A strain wave reducer in a robot's elbow is open where its input shaft enters at up to 4800 rpm; this part shuts the grease in and carries the shaft's outer bearing against a belt pull of about 300 N. All heights count from the reducer's open face, which is 107 mm across, with eight 5.5 mm holes on a 96 mm circle, an O-ring and a 63.1 mm centring bore: the 15 × 28 × 7 bearing ends 3 mm above it, with an 18 × 28 × 4 lip seal below the bearing; a pulley 47 mm across turns 4.5 mm above it, and its 17.5 mm hub reaches down to the bearing. Inside, a thin toothed cup comes to 4.5 mm below the face, and the turning wave generator has a dish 37 mm across, with its floor 9 mm down; 400 a year.

Bearing and reducer must share one axis, so this is a lathe part. I turn it from C45 bar and cut the centring spigot and the bearing seat in one chucking, then drill and blacken it.

The disc is 4 mm thick, which leaves 0.5 mm under the pulley. Its spigot, 63.08 mm across and 2.5 mm deep, ends 2 mm above the toothed cup.

Seal and bearing need 11.5 mm of bore, far more than the disc gives. A 35 mm hub therefore reaches 8.5 mm down into the dish, with 1 mm of room round it and 0.5 mm beneath. The bore is 28.01 mm, so that the outer ring slides and the shaft isn't strained lengthwise. A 1 mm lip, open to 24 mm, covers the outer ring and lets the pulley's hub through. Eight 5.5 mm holes pass the reducer's own screws, so the cap needs none of its own.

The part in FreeCAD (millimetres):

```python
"""J3 input cap."""

import math
import FreeCAD as App
import Part
from FreeCAD import Vector


def polar(radius, angle, centre=(0, 0)):
    return (centre[0] + radius * math.cos(math.radians(angle)), centre[1] + radius * math.sin(math.radians(angle)))


def bolt_circle(d, count, start=0, centre=(0, 0)):
    return [polar(d / 2, start + 360 * k / count, centre) for k in range(count)]


SLIP = 0.01
CLEAR = {3: 3.4, 4: 4.5, 5: 5.5, 6: 6.6, 8: 9}
BEARINGS = {"6902": (15, 28, 7)}
J3_GEAR = dict(d=107, thick=10, pcd=96, count=8, screw=5, wave=62, dish=(37, 1))
CAP_SPIGOT = 2.5


def chamfered(profile):
    """The points (radius, z) of a turned profile whose corners are (diameter, z) or (diameter, z, chamfer)."""
    corners, points = [Vector(c[0] / 2, 0, c[1]) for c in profile], []
    for k, (corner, p) in enumerate(zip(profile, corners)):
        beside = (corners[k - 1], corners[(k + 1) % len(corners)])
        points += [p + (q - p).normalize() * corner[2] for q in beside] if len(corner) > 2 else [p]
    return points


def turned(profile):
    points = chamfered(profile)
    face = Part.Face(Part.makePolygon(points + [points[0]]))
    return face.revolve(Vector(0, 0, 0), Vector(0, 0, 1), 360)


def case_holes(gear, centre=(0, 0), start=0):
    return bolt_circle(gear["pcd"], gear["count"], start, centre)


def through(screw, top, deep, centres):
    return [Part.makeCylinder(CLEAR[screw] / 2, deep + 1, Vector(x, y, top - deep - 0.5)) for x, y in centres]


def input_cap(gear, bearing, thick, across, cuts):
    """Closes a cup-type reducer, pilots in its spline, and carries the input shaft's lip seal and outer bearing."""
    d, pilot = BEARINGS[bearing][1], spline_pilot(gear)
    low, lip = seal_at(gear) - gear["thick"], round(0.87 * d)
    profile = [
        (d + SLIP, low, 0.3),
        (d + 7, low),
        (d + 7, -CAP_SPIGOT),
        (pilot, -CAP_SPIGOT, 0.3),
        (pilot, 0),
        (across, 0),
        (across, thick, 0.2),
        (lip, thick),
        (lip, thick - 1),
        (d + SLIP, thick - 1),
    ]
    return turned(profile).cut(cuts)


def spline_pilot(gear):
    return gear["wave"] + 1.1 - 2 * SLIP


def seal_at(gear):
    """Where the input shaft's lip seal begins, above the reducer's seat."""
    return gear["dish"][1] + 0.5


J3_CAP_THICK = 4
reducer_screws = through(J3_GEAR["screw"], J3_CAP_THICK, J3_CAP_THICK, case_holes(J3_GEAR))

result = input_cap(J3_GEAR, "6902", J3_CAP_THICK, J3_GEAR["d"], reducer_screws)
Part.show(result)
```
